To fold the trolley, the user pushes one clearly marked slider, which carries a steel lock bolt with it. Design the piece under the finger.

Distances are from the hinge's axis along the bolt's travel; heights from the bolt plate's mid-plane.

- The plate is 5 mm thick and runs from 48 to 59 mm, with 3.2 mm holes at 54.5 mm, 10 mm either side of the middle.
- It moves 6.5 mm, away from the hinge.
- The piece sits in an opening of the cover, 39 mm wide, from 43 to 86 mm.
- The cover's surface is 20.8 mm high at 54 mm, 15.6 at 65 and 8.7 at 76. Nothing may stand more than 0.3 mm proud of it, and a finger must get in on the hinge's side.
- Push: up to 80 N, also with gloves, in rain and sun.
- 20,000 a year.

The finger pushes away from the hinge, so the face on that side is steep and high: it rises from the plate to about 18 mm. Behind it the top falls away to 8 mm at 76 mm and so lies level with the cover or just below it. Nothing catches a sleeve or the bag.

A gloved finger needs about 20 mm to get in. The cover's edge on the hinge's side, 25 mm high at 43 mm, would leave it only about 12 mm to the face's rounded top, and the face can't move back, as the screw bosses stand right behind it. So the cover's designer is asked to start the opening at 35 mm instead of 43 mm; the cover is 27 mm high there, and the gap grows to about 20 mm. The cover keeps a rim of about 8 mm on the hinge's side of the opening. Until the cover is changed, a gloved finger doesn't get in, so that must be done before the piece is made.

It is moulded in PA6, coloured red right through, so wear doesn't rub the mark off. Plain PA6 fades and turns brittle in the sun, so the grade must be UV-stabilised and its pigment lightfast. The piece is a hollow cap with 2.5 mm walls, open below, and its core also forms two screw bosses. They stand on the plate over its holes, and 2.9 mm screws come up through the steel.

It is about 35 mm wide, which leaves 2 mm on each side. Its rear end is near 76.5 mm, so after the full travel 3 mm remain to the end of the opening.

The part in build123d (millimetres):

```python
"""Release."""

import math
from build123d import *

WALL = 2.5
DRAFT, LEAST_DRAFT = 0.7, 0.55
PILOT = {2.9: 2.3, 3.5: 2.8, 4.2: 3.4}
BOLT_T = 5
RELEASE_SIDE, RELEASE_SCREWS = [(49, 2.5), (53, 19, 3), (65, 16, 15), (76, 8, 3), (76.3, 2.5)], [(-10, 54.5), (10, 54.5)]


def oblong(u0, u1, v0, v1, r=0):
    return [(u0, v0, r), (u1, v0, r), (u1, v1, r), (u0, v1, r)]


def place(axis, u, v, h):
    return Vector(*{"x": (h, u, v), "y": (u, h, v), "z": (u, v, h)}[axis])


def path(points, inset=0):
    """The straights (two points) and arcs (three, and the centre) of an outline, moved inward by inset."""
    tips, n = [Vector(p[0], p[1]) for p in points], len(points)
    hand = math.copysign(1, sum(tips[k - 1].cross(tips[k]).Z for k in range(n)))
    ways = [(tips[(k + 1) % n] - tips[k]).normalized() for k in range(n)]
    bends = [math.atan2(ways[k - 1].cross(ways[k]).Z, ways[k - 1].dot(ways[k])) for k in range(n)]
    radii = [p[2] if len(p) > 2 else 0 for p in points]
    legs = [r * math.tan(abs(b) / 2) for r, b in zip(radii, bends)]
    room = [min(1, 0.98 * (tips[(k + 1) % n] - tips[k]).length / max(legs[k] + legs[(k + 1) % n], 1e-9)) for k in range(n)]
    knees = []
    for k in range(n):
        a, b = (Vector(-w.Y, w.X) for w in (ways[k - 1], ways[k]))
        tip, side = tips[k] + (a + b) * (hand * inset / (1 + a.dot(b))), math.copysign(1, bends[k])
        if not radii[k] or abs(bends[k]) < 1e-3:
            knees.append((tip,))
            continue
        r = max(radii[k] * min(room[k - 1], room[k]) - inset * side * hand, 0.3)
        leg = r * math.tan(abs(bends[k]) / 2)
        centre = tip - ways[k - 1] * leg + a * (side * r)
        knees.append((tip - ways[k - 1] * leg, centre + (tip - centre).normalized() * r, centre, tip + ways[k] * leg))
    parts = []
    for k, knee in enumerate(knees):
        if len(knee) > 1:
            parts.append((knee[0], knee[1], knee[3], knee[2]))
        parts.append((knee[-1], knees[(k + 1) % n][0]))
    return parts


def edge_of(part):
    return Edge.make_line(*part) if len(part) == 2 else Edge.make_three_point_arc(*part[:3])


def sketch(points, axis="z", h=0, inset=0):
    return Face(Wire([edge_of([place(axis, p.X, p.Y, h) for p in part]) for part in path(points, inset)]))


def slab(axis, points, h0, h1, inset=0):
    """An outline, extruded square."""
    return Solid.extrude(sketch(points, axis, h0, inset), place(axis, 0, 0, h1 - h0))


def lofted(axis, *sections):
    """A ruled loft through sections (height, outline, inset); planes and cones stay true planes and cones."""
    rings = [[[place(axis, p.X, p.Y, h) for p in part] for part in path(points, inset)] for h, points, inset in sections]
    faces = [Face(Wire([edge_of(part) for part in ring])) for ring in (rings[0], rings[-1])]
    along = place(axis, 0, 0, 1)
    for a, b in (pair for low, high in zip(rings, rings[1:]) for pair in zip(low, high)):
        if len(a) == 2 and abs((a[1] - a[0]).cross(b[0] - a[0]).normalized().dot(b[1] - a[0])) < 1e-7:
            faces.append(Face(Wire.make_polygon([a[0], a[1], b[1], b[0]])))
        elif len(a) == 4 and (b[3] - a[3]).cross(along).length < 1e-7 and (a[0] - a[3]).get_angle(b[0] - b[3]) + (a[2] - a[3]).get_angle(b[2] - b[3]) < 1e-5:
            spin = (a[0] - a[3]).cross(a[1] - a[3])
            faces.append(Face.revolve(Edge.make_line(a[0], b[0]), 2 * (a[0] - a[3]).get_angle(a[1] - a[3]), Axis(a[3], spin)))
        else:
            faces.append(Face.make_surface_from_curves(edge_of(a), edge_of(b)))
    return Solid(Shell(faces))


def lean(depth, draft=DRAFT):
    return abs(depth) * math.tan(math.radians(draft))


def drafted(axis, points, wide, *ends, inset=0, draft=DRAFT):
    """An outline that lies at the height wide and narrows by its draft toward one end or two."""
    return lofted(axis, *((h, points, inset + lean(h - wide, draft)) for h in sorted((wide, *ends))))


def spun(profile, axis="z", at=(0, 0)):
    """A profile (radius, height), revolved."""
    section = Face(Wire([edge_of([place(axis, at[0] + p.X, at[1], p.Y) for p in part]) for part in path(profile)]))
    return Solid.revolve(section, 360, Axis(place(axis, *at, 0), place(axis, 0, 0, 1)))


def cone(axis, at, root, tip, d, draft=DRAFT):
    """A boss or cored hole of diameter d at its tip, wider by its draft toward the root."""
    return spun([(0, root), (d / 2 + lean(tip - root, draft), root), (d / 2, tip), (0, tip)], axis, at[:2])


def cored(axis, at, mouth, floor, d):
    """A moulded hole with the least draft, d across 4 below its mouth."""
    return cone(axis, at, mouth, floor, d - 2 * lean(abs(floor - mouth) - 4, LEAST_DRAFT), LEAST_DRAFT)


def block(x0, x1, y0, y1, z0, z1):
    return Solid.make_box(x1 - x0, y1 - y0, z1 - z0, Plane((x0, y0, z0)))


def cut(*solids):
    add(list(solids), mode=Mode.SUBTRACT)


def body(inset):
    side = [(RELEASE_SIDE[0][0] - 2.3, -7), *RELEASE_SIDE[1:-1], (RELEASE_SIDE[-1][0] + 0.5, -7)]
    return slab("x", side, -30, 30, inset) & drafted("z", oblong(-18, 18, 30, 90), -5, 30, inset=inset, draft=2)

with BuildPart() as release:
    add(body(0))
    cut(body(WALL), block(-30, 30, 0, 99, -9, BOLT_T / 2))
    add([cone("z", p, 22, BOLT_T / 2, 5.8) & body(1) for p in RELEASE_SCREWS])
    cut(*(cored("z", p, BOLT_T / 2, 22, PILOT[2.9]) & body(WALL) for p in RELEASE_SCREWS))

result = release.part
```
